Ultrasonic sensors look out through the flat side and rear covers of a cleaning robot. Each needs a bezel that holds it and finishes the opening. Depths are from the cover's outer face.

- Cover: 3 mm ABS with an opening of 72 × 42 mm, corners 18 mm.
- Sensor: 54 × 30 mm, corners 13 mm, 18 mm long in front of its flange, entering from behind. The flange, 62 × 37 mm and 3 mm thick, stops it.
- The sensor's face should end within 2 mm of the cover's outer face, with nothing beside it that blocks the sound.
- Nothing may stand out more than 2 mm, because trolleys scrape along the covers.
- 40 mm of room behind the cover, but only 37 mm where a hose passes behind one of the rear sensors.
- Splash water, and knocks in rental use.
- Four on each robot, so 1,200 a year.

At 1,200 a year, and with a fitted seat in a thin wall, this is an injection moulding. ABS matches the cover, so the two bond well.

A flange 2.2 mm thick reaches 6 mm past the opening on every side and is glued behind the cover, where a scrape cannot peel it off. The rim fills the opening with about 0.2 mm to spare and stands only 0.8 mm proud.

Inside, a shallow dish opens outward round the sensor, so its rim stays out of the beam. Behind it a sleeve with walls of about 2 mm guides the sensor. The sleeve ends 17 mm deep, and the sensor's flange stops there, which brings its face 1 mm beyond the cover. The sleeve leaves 0.1 to 0.3 mm on every side of the sensor and can't grip it, so the flange is glued to the sleeve's end all round. The glue holds the sensor against knocks and keeps splash water out. Sleeve and dish both taper, so the part leaves a mould that is split at the flange. The foot of the dish measures 66.8 × 36.8 mm, almost as much as its mouth of 67.1 × 37.1 mm. With a foot of 62 × 32 mm, the plastic where rim, dish and flange meet would be about 4.4 mm thick, twice the flange, and would sink on the visible side. The wider foot leaves the rim 2.3 to 2.4 mm thick, and about 2.9 mm where it meets the flange.

CAD program (OpenSCAD, mm):

```openscad
// Side pod.

$fn = 96;

SKIN = 3;  // formed wall
SIDE_BEZEL = [72, 42, 18];  // width, height, corner radius
SONAR = [54, 30, 13];
POD_DEPTH = 14;  // depth of the sleeve behind a dish's floor

// the side pod's dish is steep, so that its rim is about as thick as its flange
floor_z = -SKIN;
front = floor_z + 12;
lip = 5;
dish_lip = 2.6;
dish_flare = 0.2;

// A solid through two [distance forward, growth] sections of a rounded outline.
module flared(size, low, high) {
    r = size[2];
    hull()
        for (x = [-1, 1], y = [-1, 1])
            translate([x * (size[0] / 2 - r), y * (size[1] / 2 - r), low[0]])
                cylinder(h = high[0] - low[0], r1 = r + low[1], r2 = r + high[1]);
}

// The part of its children between two distances forward.
module between(low, high) {
    intersection() {
        children();
        translate([-100, -100, low])
            cube([200, 200, high - low]);
    }
}

// The sonar's sleeve and the dish around it.
module cup() {
    flared(SONAR, [floor_z - POD_DEPTH, 2.2], [floor_z, 2.5]);
    between(-60, -1)
        flared(SIDE_BEZEL, [floor_z - 2.5, 1.5 - lip], [floor_z + 5, -1]);
}

// The dish in front, which widens by its flare over the first 6, and the sonar's seat behind it.
module pod_hollows() {
    flared(SIDE_BEZEL, [floor_z, -dish_lip], [floor_z + 6, dish_flare - dish_lip]);
    flared(SONAR, [floor_z - POD_DEPTH - 1, 0.3], [floor_z + 1, 0.1]);
}

// A cup whose rim follows its cover, with a flange to bond behind it.
module side_pod() {
    difference() {
        union() {
            flared(SIDE_BEZEL, [-SKIN - 2.2, 6], [-SKIN, 6]);
            between(-SKIN - 1, 0.8)
                flared(SIDE_BEZEL, [front - 35, 0.1], [front + 25, -0.6]);
            cup();
        }
        pod_hollows();
    }
}

// forward is -y
rotate([90, 0, 0])
    side_pod();
```
